The rod of a robot's wrist cylinder leaves its tube through a gland, which guides it, seals it and lets oil in.

Datum: the tube's end, outward positive. The tube is 28 mm outside, 20 mm bore; inside its end are a 24.7 mm sealing land, 4 mm deep, and an M23 x 1 thread to 12.5 mm. The O-ring there is 21.5 x 2 mm. The piston stops at -20 mm. The rod is 14 mm, hard chromed; its seal is an O-ring with 2 mm cord, and its wiper is metal-cased, 22 mm outside and 4 mm wide. A G1/8 banjo with a 14 mm face enters from the side at 9 mm.

Design for 8 MPa. The rod strokes 195 mm, in paint mist. We make six a year.

The rod slides directly in the gland, so I turn it from phosphor bronze, which makes a separate guide bush unnecessary.

Inside the tube, a 20 mm spigot carries the static seal's groove, the M23 x 1 thread and a pilot, and stops the piston. Pressure on the ring between land and rod pushes outward with π/4 (24.7² − 14²) x 8 = 2.6 kN, which the 8 mm of engaged thread carries easily.

The inner part is bored to 17 mm, which leaves a ring of 73 mm² round the rod for the oil from the port. Beyond it the 14 mm guide runs from 15 to 34 mm, broken only by the rod seal's groove. The groove is 1.75 mm deep and squeezes the cord by 12 %, little enough to keep friction low. The wiper is pressed into the outer end, in a nose 26 mm across. Flats 27 mm apart take a spanner.

The part in FreeCAD (millimetres):

```python
"""Gland 20."""

import FreeCAD as App
import Part
from FreeCAD import Vector

X = Vector(1, 0, 0)
G18 = (9.73, 0.907)
LEAD_IN = 0.5
SEAL_GROOVE = 2.6
SLIDING_SEAL = 1.75
WIPER = (22, 4)  # ISO 6195 type B: outside, width

# One size of cylinder
bore = 20
end = 32
rod = 14
nose = 26
flats = 27  # of cap and gland

SPIGOT = 20
GLAND_L = 26
NOSE_L = 12
PORT_AT = 9
SEAL_LAND = 4
TUBE_THREAD = 12.5
BARREL_THREAD = 3
STATIC_GROOVE = 1.5
END_FLATS = 10


def half_section(points):
    """The half section of a turned piece, through points (diameter, z)."""
    corners = [Vector(d / 2, 0, z) for d, z in points]
    return Part.Face(Part.makePolygon(corners + corners[:1]))


def flats_on(shape, z, across):
    """Mills flats on a round between two heights, across y."""
    for y in (across / 2, -1.5 * across):
        shape = shape.cut(Part.makeBox(2 * across, across, z[1] - z[0], Vector(-across, y, z[0])))
    return shape


ROD_SEAL, WIPER_AT = GLAND_L - 4, GLAND_L + NOSE_L - WIPER[1]


def oil_port(shape, z):
    face = end / 2 - 1.5
    spot_face = Part.makeCylinder(15 / 2, 5, Vector(face, 0, z), X)
    port = Part.makeCylinder(G18[0] / 2, face + 1, Vector(0, 0, z), X)
    return shape.cut(spot_face).cut(port)


top = GLAND_L + NOSE_L
pilot = bore - 0.1
thread = bore + BARREL_THREAD
groove = bore + STATIC_GROOVE
thread_from, groove_from = -(TUBE_THREAD - 0.5), -(SEAL_LAND - 0.5)
relieved = min(rod + 4, bore - 3)
seal = rod + 2 * SLIDING_SEAL
seal_from, seal_to = ROD_SEAL - SEAL_GROOVE / 2, ROD_SEAL + SEAL_GROOVE / 2

# Shoulders and the mouths of bores are chamfered; grooves stay sharp.
outside = [
    # the spigot that screws into the tube: pilot, thread, groove for the static seal
    (pilot - 2 * LEAD_IN, -SPIGOT), (pilot, -SPIGOT + LEAD_IN), (pilot, thread_from),
    (thread - 2 * LEAD_IN, thread_from), (thread, thread_from + LEAD_IN), (thread, groove_from),
    (groove, groove_from), (groove, 0),
    (end, 0), (end, GLAND_L - LEAD_IN), (end - 2 * LEAD_IN, GLAND_L),
    (nose, GLAND_L), (nose, top - LEAD_IN), (nose - 2 * LEAD_IN, top),
]
inside = [
    (relieved + 2 * LEAD_IN, -SPIGOT), (relieved, -SPIGOT + LEAD_IN), (relieved, PORT_AT + 6),
    (rod, PORT_AT + 6), (rod, seal_from),
    (seal, seal_from), (seal, seal_to),
    (rod, seal_to), (rod, WIPER_AT),
    (WIPER[0], WIPER_AT), (WIPER[0], top - LEAD_IN), (WIPER[0] + 2 * LEAD_IN, top),
]

part = half_section(outside + inside[::-1]).revolve(Vector(0, 0, 0), Vector(0, 0, 1), 360)
part = oil_port(part, PORT_AT)
part = flats_on(part, (GLAND_L - END_FLATS, GLAND_L), flats)

result = part
Part.show(result)
```
